This is the wall half of an IP44 socket outlet; a cover that carries all the works closes onto it. Datum: centre of the joint plane, depth toward the wall.

- Cover: 180 × 110 mm, corners R6. Four 3.5 mm tapping screws at 168 × 98 mm reach 10.5 mm deep.
- Seal: the cover's tongue, 1.4 wide and 2 high, presses a 2 mm rubber cord. Its line runs 2.3 mm inside the outline and steps in 9.6 mm at each corner, inside the screws.
- Contents reach 51 mm deep. The wall may lie up to 60 mm deep.
- M32 glands enter top and bottom at x −50, 29 mm deep, with 41 mm locknuts inside.
- Four 4 mm wall screws at 140 × 70 mm, each covered by a 10.3 mm rubber bung that enters 3.5 mm.

A plug may be pulled with 150 N. We build 30,000 a year.

The box must insulate, seal and hang from four screws. At 30,000 a year I mould it in PC-ABS V0, drawn toward the joint with 1° of draft. Walls and floor are 2.5 mm. A depth of 55 mm leaves 1.5 mm between contents and floor.

The rim is thickened over 6 mm to hold the seal groove, 2.5 wide and 3.6 mm deep. The tongue fills 2 mm and leaves 1.6 mm, so the cord is squeezed by 20%. Small pips narrow the groove to 1.8 mm in ten places and keep the cord in while the cover is off.

The cover screws bite in corner bosses outside the seal, with 2.9 mm pilots 12 mm deep, so they open no water path. Each wall screw sits in an 8 mm high cup that takes the bung; the floor there is 3.5 mm thick, to take the pull at the screw heads. Side cores form the two 32.3 mm entries.

CAD program (build123d, mm):

```python
"""Base. The origin is the middle of the cover's face, 30 mm in front of the joint plane; z points away from the wall."""

from math import radians, tan
from build123d import *

DRAFT = 1
FINE = 0.6
WALL = 2.5
PILOT = 2.9
CUT = Mode.SUBTRACT
BOX_W, BOX_H, BOX_R = 180, 110, 6
RIM_Z, BACK_Z = -30, -85
CORNERS = GridLocations(BOX_W - 2 * BOX_R, BOX_H - 2 * BOX_R, 2, 2)
SEAL_INSET = 2.3
CORD = 2
TONGUE_H = 2
GROOVE_W = 2.5
SQUEEZE = 0.2
BASE_INSET, BASE_RIM, RIB_PITCH = 2.2, 6, 50
WALL_HOLES, WALL_HOLE, CUP_D, CUP_H = GridLocations(140, 70, 2, 2), 4.5, 10, 8
ENTRY_D, ENTRY_X, ENTRY_Z = 32.3, -50, -59  # gland hole M32, IEC 62444
ENTRY_Y = BOX_H / 2 - BASE_INSET - (RIM_Z - ENTRY_Z) * tan(radians(DRAFT))
ENTRIES = [Pos(ENTRY_X, 0) * Rot(0, 0, a) * Pos(0, -ENTRY_Y, ENTRY_Z) * Rot(90 + DRAFT, 0, 0) for a in (0, 180)]


def level(z):
    return Plane.XY.offset(z)


def peg(d, start, end, draft=DRAFT, mode=Mode.ADD):
    """A round boss or hole along z at the current locations: d across at start, drafted toward end."""
    length = abs(end - start)
    root = Plane((0, 0, start), z_dir=(0, 0, end - start))
    tip = d / 2 - length * tan(radians(draft))
    add(Solid.make_cone(d / 2, tip, length, root) if draft else Solid.make_cylinder(d / 2, length, root), mode=mode)


def drafted(amount, draft=DRAFT, mode=Mode.ADD):
    """Extrudes the last sketch along z and drafts its sides."""
    pull = Axis((0, 0, 0), (0, 0, amount))
    solids = []
    for prism in extrude(amount=abs(amount), dir=pull.direction, mode=Mode.PRIVATE).solids():
        root, *sides, _ = prism.faces().sort_by(pull)
        solids.append(prism.draft(sides, Plane(root.center(), z_dir=pull.direction), draft))
    add(solids, mode=mode)


def edges_at(part, z):
    return [e for e in part.edges() if all(abs((e @ t).Z - z) < 0.001 for t in (0, 0.5, 1))]


def seal_line(inset):
    """The box's outline, led inside the corner screws"""
    notch = 3.6 + inset
    with BuildSketch() as line:
        Rectangle(BOX_W - 2 * inset, BOX_H - 2 * inset)
        with GridLocations(BOX_W, BOX_H, 2, 2):
            RectangleRounded(2 * (BOX_R + notch), 2 * (BOX_R + notch), notch, mode=CUT)
        fillet([v for v in line.vertices() if min(BOX_W / 2 - abs(v.X), BOX_H / 2 - abs(v.Y)) < inset + 0.1], 5.9 - inset)
    return line.sketch


floor = BACK_Z + WALL
with BuildPart() as base:
    with BuildSketch(level(RIM_Z)):
        add(seal_line(BASE_INSET))
    drafted(BACK_Z - RIM_Z)
    fillet(edges_at(base, BACK_Z), 2)
    with BuildSketch(level(RIM_Z)):  # rim
        add(seal_line(0.1))
    drafted(-BASE_RIM)
    with BuildSketch(level(RIM_Z)):  # corner ears
        RectangleRounded(BOX_W, BOX_H, BOX_R)
    extrude(amount=-3)
    with Locations(*CORNERS):
        peg(8.2, RIM_Z, RIM_Z - 14)
        peg(PILOT, RIM_Z, RIM_Z - 12, FINE, CUT)
    with BuildSketch(level(RIM_Z)):
        add(seal_line(BASE_INSET + WALL))
    drafted(floor - RIM_Z, mode=CUT)
    with BuildSketch(level(RIM_Z)):  # gasket groove
        add(seal_line(SEAL_INSET - GROOVE_W / 2))
        add(seal_line(SEAL_INSET + GROOVE_W / 2), mode=CUT)
        with GridLocations(RIB_PITCH, BOX_H - 2 * SEAL_INSET, 3, 2), GridLocations(0, 2 * CORD - 0.2, 1, 2):  # pips pinch the cord
            Circle(CORD / 2, mode=CUT)
        with GridLocations(BOX_W - 2 * SEAL_INSET, RIB_PITCH, 2, 2), GridLocations(2 * CORD - 0.2, 0, 2, 1):
            Circle(CORD / 2, mode=CUT)
    drafted(-TONGUE_H - CORD * (1 - SQUEEZE), FINE, CUT)
    with Locations(*WALL_HOLES):  # cups, capped over the fitter's wall screws
        peg(CUP_D + 3.6, floor, floor + CUP_H)
        peg(CUP_D, floor + CUP_H, floor + 1, FINE, CUT)
        peg(WALL_HOLE, floor + 1, BACK_Z, 0, CUT)
    with Locations(*[entry.position for entry in ENTRIES]):
        Cylinder(ENTRY_D / 2, 3 * WALL, rotation=(90, 0, 0), mode=CUT)

result = base.part
```
